Design the piece that joins a mower blade to its motor: 45,000 a year, running at 4,000 rpm in wet clippings. Take the blade's upper face as zero. The motor's 8 mm shaft points down and ends 5.9 mm above it, with a 0.5 mm chamfer. The shaft has an M4 thread 11 mm deep in its end and a flat 3.4 mm from its axis, which runs up to 21 mm. The blade is 1.52 mm thick, with a 12.1 mm centre hole and two 4.5 mm holes 22 mm apart. Some blades are cranked upward and are flat only within 16.8 mm of the axis. A guard's roof lies 21 mm above zero. Torque reaches 0.11 N m when the motor is braked. Owners change blades from below, and water must not creep up to the shaft's seal.

The hub must sit square on the shaft, centre the blade and let it come off without disturbing the motor. It is turned from 6061-T6 bar, which is light, resists corrosion and takes threads.

The bore is stepped. Its floor meets the shaft's end 5.9 mm above the blade, so that height is set without measuring, and an M4 screw from below draws the two together. A set screw on the flat carries the torque.

The 8 mm bore runs down to 0.2 mm from the floor, and only the rest is 7.8 mm across. The shaft's chamfer reaches that width 0.4 mm above its end, so it clears the step by 0.2 mm. On a step 0.5 mm high the chamfer would land first, and the floor would stay 0.1 mm short of the shaft.

A 12 mm spigot, 1.3 mm long, centres the blade. It is shorter than the blade is thick, so it doesn't stand out below. Two M4 threads, 9 mm deep, take the blade's screws.

The outside is 31 mm across. Its 15.5 mm radius stays inside the flat part of a cranked blade. The upper end, 19 mm above the blade, is a cone that throws water outward, away from the shaft.

CAD program (FreeCAD, mm):

```python
"""Blade hub."""

import math
import FreeCAD as App
import Part
from FreeCAD import Vector

MOUNT_Z = 80  # underside of the motor's mounting plate, above the ground
FRAME_T = 3.42
SHAFT_D = 8
BLADE_T = 1.52
CUT_Z = 40
CUTTER_SHAFT = 36
HUB_D, HUB_L, HUB_SPIGOT, HUB_NOSE, HUB_PCD, HUB_TAP, HUB_SET_Z = 31, 19, 12, 1.3, 22, 9, 12


def tan(degrees):
    return math.tan(math.radians(degrees))


def rod(start, way, d, length):
    return Part.makeCylinder(d / 2, length, Vector(*start), Vector(*way))


def turned(*profile):
    """A body turned about z from points (r, z)."""
    points = [Vector(r, 0, z) for r, z in profile]
    face = Part.Face(Part.makePolygon(points + points[:1]))
    return face.revolve(Vector(0, 0, 0), Vector(0, 0, 1), 360)


def drilled(d, z0, z1, pilot=None, deeper=0.0):
    """A blind hole along z, with the pilot drill's hole and point beyond it."""
    way, r = math.copysign(1, z1 - z0), (pilot or d) / 2
    step = [(r, z1), (r, z1 + way * deeper)] if pilot else []
    return turned((0, z0), (d / 2, z0), (d / 2, z1), *step, (0, z1 + way * (deeper + r / tan(59))))


HUB_HOLES = [(HUB_PCD / 2, 0), (-HUB_PCD / 2, 0)]
HUB_Z, CUTTER_Z = CUT_Z + BLADE_T, MOUNT_Z + FRAME_T
HUB_FLOOR = CUTTER_Z - CUTTER_SHAFT - HUB_Z  # a screw in the shaft's end draws this floor against it

r, bore = HUB_D / 2, SHAFT_D / 2
# the cone on top throws water off
hub = turned(
    (2.25, -HUB_NOSE), (HUB_SPIGOT / 2 - 0.3, -HUB_NOSE), (HUB_SPIGOT / 2, 0.3 - HUB_NOSE), (HUB_SPIGOT / 2, 0),
    (r - 0.5, 0), (r, 0.5), (r, HUB_L - 3), (bore + 4, HUB_L), (bore + 0.5, HUB_L), (bore, HUB_L - 0.5),
    (bore, HUB_FLOOR + 0.2), (bore - 0.1, HUB_FLOOR + 0.2), (bore - 0.1, HUB_FLOOR), (2.25, HUB_FLOOR),
)  # the low step clears the shaft's chamfer
for x, y in HUB_HOLES:
    hub = hub.cut(drilled(4, 0, HUB_TAP, 3.3, 2.5).translated(Vector(x, y, 0)))
hub = hub.cut(rod((0, 0, HUB_SET_Z), (0, 1, 0), 4, HUB_D))

result = hub
Part.show(result)
```
